An air motor in a pipe blasting tool breathes out through a port in its side, while grit flies about. This part leads the air out, carries the silencer and keeps grit from falling straight onto the vanes. Heights run outward from the port's seat.

- Port: M12 × 1, 5.5 mm of thread below the seat.
- Seat: flat, 18 mm across, sunk 1.5 mm into a round housing 46 mm across.
- Silencer: a gauze disc 10 × 2.5 mm, 35% open, with a press-in rim.
- Air: up to 0.5 m³/min, free, without oil.
- Room: up to 35 mm high and 18 mm to any side.
- Fitted and removed with an ordinary spanner.
- 300 a year; it should match the motor's light-metal shell.

A spanner has to grip it, so it starts as hexagon aluminium bar, 24 mm across flats, and is turned. The hexagon's flats also give each outlet a face to be milled in.

A threaded spigot 5 mm long screws into the port. Above it a neck, 16 mm across and 4 mm high, stands on the seat. It lifts the hexagon 2.5 mm clear of the round housing, so the corners can turn. The whole part rises 28 mm.

An 8 mm bore goes up the middle and stops short of the top. An 8.5 mm cross hole meets it 18 mm above the seat and leaves through two opposite flats. Grit would have to turn a corner to reach the vanes.

Each outlet is opened to 10 mm for a depth of 7 mm. A gauze presses in at the bottom and lies 4.5 mm below the flat, out of the way of knocks. Each cap thus takes two gauze discs.

At full flow the bore sees 8.3 l/s / 50 mm² = 166 m/s, but the gauze is narrower. Over the 8.5 mm hole one disc leaves 0.35 × 57 mm² = 20 mm² open, which would need 8.3 l/s / 20 mm² = 415 m/s. That is faster than sound, so a single outlet would choke and hold about 1 bar back against the motor. This is why the cross hole goes right through, to a second gauze in the opposite flat. That halves the speed in the gauze to about 208 m/s, and the back pressure must still be tested.

The model, in CadQuery:

```python
"""Exhaust cap. Its two mouths lie on +y and -y."""

import math
import cadquery as cq

EXHAUST_NECK_D = 16
EXHAUST_NECK_L = 4
EXHAUST_AF = 24
EXHAUST_H = 24
EXHAUST_MOUTH_AT = 18
EXHAUST_THREAD_D, EXHAUST_THREAD_START, EXHAUST_THREAD_END = 12, -5, -1.5
EXHAUST_BORE = 8
EXHAUST_CROSS_D = 8.5
SILENCER_D = 10
SILENCER_DEPTH = 7
EXHAUST_TOP, EXHAUST_CORNERS = EXHAUST_NECK_L + EXHAUST_H, EXHAUST_AF / math.cos(math.radians(30)) + 0.2
EXHAUST_RELIEF_D = EXHAUST_THREAD_D - 1.4
EXHAUST_OUT = [
    (EXHAUST_THREAD_D / 2 - 0.7, EXHAUST_THREAD_START),
    (EXHAUST_THREAD_D / 2, EXHAUST_THREAD_START + 0.7),
    (EXHAUST_THREAD_D / 2, EXHAUST_THREAD_END),
    (EXHAUST_RELIEF_D / 2, EXHAUST_THREAD_END),
    (EXHAUST_RELIEF_D / 2, 0),
    (EXHAUST_NECK_D / 2, 0),
    (EXHAUST_NECK_D / 2, EXHAUST_NECK_L),
    ((EXHAUST_AF - 1) / 2, EXHAUST_NECK_L),
    (EXHAUST_CORNERS / 2, EXHAUST_NECK_L + 1.4),
    (EXHAUST_CORNERS / 2, EXHAUST_TOP - 1.4),
    ((EXHAUST_AF - 1) / 2, EXHAUST_TOP),
]
EXHAUST_BORE_END = EXHAUST_MOUTH_AT + EXHAUST_BORE / 2
DRILL_POINT = 140


def turned(points):
    """The solid that a half section of (radius, z) points makes about z."""
    return cq.Workplane("XZ").polyline(points).close().revolve(360, (0, 0, 0), (0, 1, 0))


def drilled(d, mouth, end):
    """A blind hole along z with the drill's point."""
    point = d / 2 / math.tan(math.radians(DRILL_POINT / 2))
    return turned([(0, mouth), (d / 2, mouth), (d / 2, end), (0, end + point)])


cap = (
    cq.Workplane("XY")
    .workplane(offset=EXHAUST_THREAD_START)
    .polygon(6, EXHAUST_AF / math.cos(math.radians(30)))
    .extrude(EXHAUST_TOP - EXHAUST_THREAD_START)
    .intersect(turned([(0, EXHAUST_THREAD_START), *EXHAUST_OUT, (0, EXHAUST_TOP)]))
    .cut(drilled(EXHAUST_BORE, EXHAUST_THREAD_START, EXHAUST_BORE_END))
)

mouths = [
    cq.Workplane("ZX", origin=(0, EXHAUST_AF / 2, EXHAUST_MOUTH_AT)),
    cq.Workplane("XZ", origin=(0, -EXHAUST_AF / 2, EXHAUST_MOUTH_AT)),
]
cap = cap.copyWorkplane(mouths[0]).hole(EXHAUST_CROSS_D)
for mouth in mouths:  # one gauze alone would choke the motor
    cap = cap.copyWorkplane(mouth).circle(SILENCER_D / 2).cutBlind(-SILENCER_DEPTH)

result = cap
```
